This is the bottom rail across each end of a machine cabinet's steel frame. It ties the two corner posts together and carries the lower pivots of two doors.

- The posts are 40 x 40 mm S235 tube, 1,100 mm apart face to face. The joint is permanent.
- The rail's outer face is flush with the posts. Its top is 145 mm from the floor, and nothing may hang lower than 100 mm.
- A 2 mm steel floor sheet lies on the inner 10 mm of its top.
- Each door turns on a shoulder screw with an M5 thread 8 mm long, standing upright in the rail's top, 532 mm either side of mid-length and 10 mm in from the outer face. The door's 70 N rest on the rail's top, through a flanged bush round the screw.
- Dry indoor use.
- 80 a year.

The rail has to close a welded frame and hold two pivot screws, so I use 40 x 40 mm S235 tube like the posts, with a 3 mm wall, sawn square to 1,100 mm. It welds to them without a change of section. From the top at 145 mm it reaches down to 105 mm, inside the limit.

The only features are two M5 threads in the top wall, at 532 mm from mid-length and 10 mm from the outer face. The 3 mm wall gives 3 / 0.8 = 3.75 turns, enough for a screw that only guides the door, whose 70 N rest on the rail itself, so no nut or insert is needed inside a closed tube. The floor sheet covers only the inner 10 mm and leaves both threads open.

The threads also let hot air out while the ends are welded shut, which saves a separate vent hole. They are drilled and tapped in a jig before welding. The hole pattern is symmetrical, so one piece serves both ends of the cabinet.

The model, in FreeCAD:

```python
"""End sill, with x along the rail, y up and z toward the outer face; the origin is in the middle of the tube."""

import FreeCAD as App
import Part
from FreeCAD import Vector

X, Y = Vector(1, 0, 0), Vector(0, 1, 0)


def pair(half, about=0):
    """The two values that lie half to either side of about."""
    return (about - half, about + half)


DEPTH = 1180
TUBE, TUBE_R = 40, 4
TUBE_WALL = 3
INNER_Y = DEPTH / 2 - TUBE
DOOR_GAP = 3
PIVOT_IN = 15
PIVOT_DEPTH = 10


def tap(shape, m, depth, mouths, way):
    """Threads right through the wall, drawn at their full diameter."""
    return shape.cut([Part.makeCylinder(m / 2, depth, mouth, way) for mouth in mouths])


def rounded_bar(size, radius, length):
    """A square bar along x, centred on the origin, with its long edges rounded."""
    bar = Part.makeBox(length, size, size, Vector(-length / 2, -size / 2, -size / 2))
    long_edges = [e for e in bar.Edges if abs(e.tangentAt(e.FirstParameter).dot(X)) > 0.9]
    return bar.makeFillet(radius, long_edges)


def square_tube(length):
    outside = rounded_bar(TUBE, TUBE_R, length)
    inside = rounded_bar(TUBE - 2 * TUBE_WALL, TUBE_R - TUBE_WALL, length)
    return outside.cut(inside)


face = TUBE / 2
rail = square_tube(2 * INNER_Y)

# lower pivots of the two doors
fixings = pair(INNER_Y - DOOR_GAP - PIVOT_IN)
rail = tap(rail, 5, TUBE_WALL, [Vector(x, face, face - PIVOT_DEPTH) for x in fixings], -Y)

result = rail
Part.show(result)
```
